In a display hand, one small screw draws a domed nylon cheek onto the wrist's ball to set its stiffness. The nylon is too soft for the screw's head and for the end of the axle. This part takes both. Datum: the seat of the screw's head, z toward the ball.

- Screw: M2, head 3.8 mm across, pulling toward +z with up to 140 N and turned often.
- Axle: 5 mm in diameter, steel, ending at z = 1.6 mm at rest. It needs a bearing, and must stop the cheek once the cheek has moved 0.8 mm along it toward the ball.
- Ball: its surface lies at z = 4.5 mm at rest and comes up to 0.4 mm nearer.
- Cheek: 17 mm across at z = 0 and cut to suit this part. Only a 4.2 mm recess for the screw's head may show on its dome.
- Quantity: 200 a year.

The screw pulls the bush toward the ball, yet the bush must also enter from the ball's side, since only a 4.2 mm hole may show outside. A plain flange would pull straight back out the way it came. So the 12 mm flange has two flats, 7 mm apart. It passes through a slot in the cheek, takes a quarter turn, and its two ears then bear on ledges. They overlap the ledges by about 28 mm², so 140 N puts 5 MPa on the nylon. Stops in the cheek end the turn in the sense that tightens the screw, and epoxy beside the flats keeps the bush from turning back.

Brass C360 turns easily and makes a good dry seat for a steel screw and axle. The body is 6.8 mm in diameter with a 5.1 mm bore for the axle. A 0.8 mm floor is left under the screw's head, with a 2.3 mm hole through it. The axle's end starts 0.8 mm from that floor and meets it when the take-up is used.

At 4.1 mm long, the bush just reaches the ball's surface at full take-up.

The model, in CadQuery:

```python
"""Wrist bush. Along z from the face that seats the wrist screw."""

import cadquery as cq

LEAD_IN = 0.3  # at the mouth of the axle's bore
AXLE_RUN = 5.1
BUSH_D = 6.8
BUSH_LENGTH = 4.1
BUSH_FLOOR = 0.8
FLANGE_D, FLANGE_FLATS, FLANGE_T = 12, 7, 1.6
SCREW_HOLE = 2.3


def flange():
    """The wrist bush's flange, with its ears along x."""
    flats = cq.Workplane("XY").rect(2 * FLANGE_D, FLANGE_FLATS).extrude(FLANGE_T)
    return cq.Workplane("XY").circle(FLANGE_D / 2).extrude(FLANGE_T).intersect(flats)


result = (
    cq.Workplane("XY")
    .circle(BUSH_D / 2)
    .extrude(BUSH_LENGTH)
    .union(flange())
    .faces(">Z")
    .workplane(origin=(0, 0, BUSH_LENGTH))
    .hole(AXLE_RUN, BUSH_LENGTH - BUSH_FLOOR)
    .faces(">Z")
    .edges(cq.selectors.RadiusNthSelector(0))
    .chamfer(LEAD_IN)
    .faces("<Z")
    .workplane(origin=(0, 0, 0))
    .hole(SCREW_HOLE)
)
```
